In a microscope's folding binocular, two side plates swing together on hinges. They must be tied to each other, or they could slide off their pivots.

- The plates' inner faces are 60.6 mm apart and parallel.
- An M3 screw comes through each plate from outside and reaches 4 mm past its inner face.
- Four gears, Ø39 over their teeth, turn between the plates: a pair beside each plate, with its centres 37 mm apart. The tie's axis is parallel to theirs, 17 mm to one side of the mid-point.
- Load: a 40 N side push on the binocular.
- It sits close to open light paths, so it must not shine.
- Two for each binocular, two binoculars in each microscope: 400 a year.

The spacing between the plates is the only size that matters closely: 60.6 mm between the ends, faced square, so the plates stand parallel and the hinges run freely.

The gears limit the diameter. The tie's axis lies √(17² + 18.5²) = 25.1 mm from each gear's centre, and the teeth reach 19.5 mm, so 5.6 mm is left as a radius. At Ø8 the tie clears the teeth by 1.6 mm and still has 2.5 mm of wall round an M3 thread.

It is turned from aluminium 6061 bar and tapped at both ends, 7 mm deep for screws that enter 4 mm. A push of 40 N is nothing for an M3 thread. Blackening keeps stray light down. The ends have 0.3 mm chamfers.

The model, in FreeCAD:

```python
"""Link tie. Holds a binocular's two links on their pivots."""

import FreeCAD as App
import Part
from FreeCAD import Vector

FLIP = App.Rotation(Vector(1, 0, 0), 180)
PITCH = {2: 0.4, 2.5: 0.45, 3: 0.5, 4: 0.7, 5: 0.8, 6: 1, 8: 1.25, 10: 1.5, 20: 2.5, 24: 3}
HINGE_HALF = 27
HINGE_GEAR_T = 3
HINGE_PLAY = 0.3
LINK_PLATE_AT = HINGE_HALF + HINGE_GEAR_T + HINGE_PLAY
TIE_D = 8


def drill(shape, places, d, depth):
    hole = Part.makeCylinder(d / 2, depth, Vector(0, 0, -depth))
    return shape.cut([hole.transformed(place.toMatrix()) for place in places])


def tap(shape, places, d, depth):
    """Tapped holes; a blind one has three pitches of core hole beyond its thread."""
    shape = drill(shape, places, d, depth)
    return drill(shape, places, round(d - PITCH[d], 1), depth + 3 * PITCH[d])


def ends(half):
    """The middles of the two end faces of a piece that lies about z = 0."""
    return [App.Placement(Vector(0, 0, half), App.Rotation()), App.Placement(Vector(0, 0, -half), FLIP)]


def sleeve(d, z0, z1, edge):
    body = Part.makeCylinder(d / 2, z1 - z0, Vector(0, 0, z0))
    return body.makeChamfer(edge, [e for e in body.Edges if isinstance(e.Curve, Part.Circle)])


tie = sleeve(TIE_D, -LINK_PLATE_AT, LINK_PLATE_AT, 0.3)
tie = tap(tie, ends(LINK_PLATE_AT), 3, 7)

result = tie
Part.show(result)
```
